Air from a toy's hand pump has to be shared out between several valves. Design the branch piece that joins three hoses.

- Hoses: silicone, 4 mm outside and 2 mm inside. Two meet in line and the third comes in square to them.
- Each hose is pushed on by hand over 3.8 mm of length and must be removable.
- Pressure is 2.5 bar. Flow is about 0.7 cm³ a second at that pressure.
- The piece hangs in its hoses, with no other support, in narrow spaces between beams. It may span 18 mm at most.
- Whichever way round it is fitted, it has to work.
- 200,000 are needed a year.

Three equal arms make every outlet interchangeable for the builder. Each is 7.5 mm long, so the piece spans 15 mm.

The outer 4.5 mm of each arm is a smooth nipple, 3.2 mm across with a chamfered tip. It stretches the 2 mm hose by 60%, which grips without a barb and still pulls off by hand. At 2.5 bar the air pushes a hose off with only 8 mm² x 0.25 = 2 N. A 4.2 mm shoulder, 3 mm from the centre, limits how far a hose can go and thickens the junction.

The run has a 1.4 mm bore and the branch 1.3 mm. At the given flow the air moves at about half a metre a second, so wider passages would only thin the 0.9 mm walls.

I mould it in acetal, which is tough at this size. Two core pins meet in the run and a third forms the branch.

The model, in build123d:

```python
"""Tee."""

from functools import cache
from build123d import *

M = 8
NIPPLE_D = 3.2
NIPPLE_BORE = 1.3
TEE_ARM = 7.5


def turned(profile):
    """A solid of revolution about z, from (radius, z) points."""
    with BuildPart() as part:
        with BuildSketch(Plane.XZ):
            Polygon(*profile, align=None)
        revolve(axis=Axis.Z)
    return part.part


def along_x(x=0, y=0, z=0, way=1):
    """Lays a feature's z along +x or -x."""
    return Location((x, y, z), (0, 90 * way, 0))


@cache
def make_tee():
    with BuildPart() as part:
        with Locations(*[Rot(0, 0, angle) * along_x() for angle in (0, 90, 180)]):
            add(turned([(0, 0), (2.1, 0), (2.1, 3), (NIPPLE_D / 2, 3), (NIPPLE_D / 2, TEE_ARM - 0.3), (NIPPLE_D / 2 - 0.2, TEE_ARM), (0, TEE_ARM)]))
        with Locations(along_x()):
            Cylinder(NIPPLE_BORE / 2 + 0.05, 3 * M, mode=Mode.SUBTRACT)
        with Locations(Rot(-90, 0, 0)):
            Cylinder(NIPPLE_BORE / 2, 2 * M, align=(Align.CENTER, Align.CENTER, Align.MIN), mode=Mode.SUBTRACT)
    return part.part


result = make_tee()
```
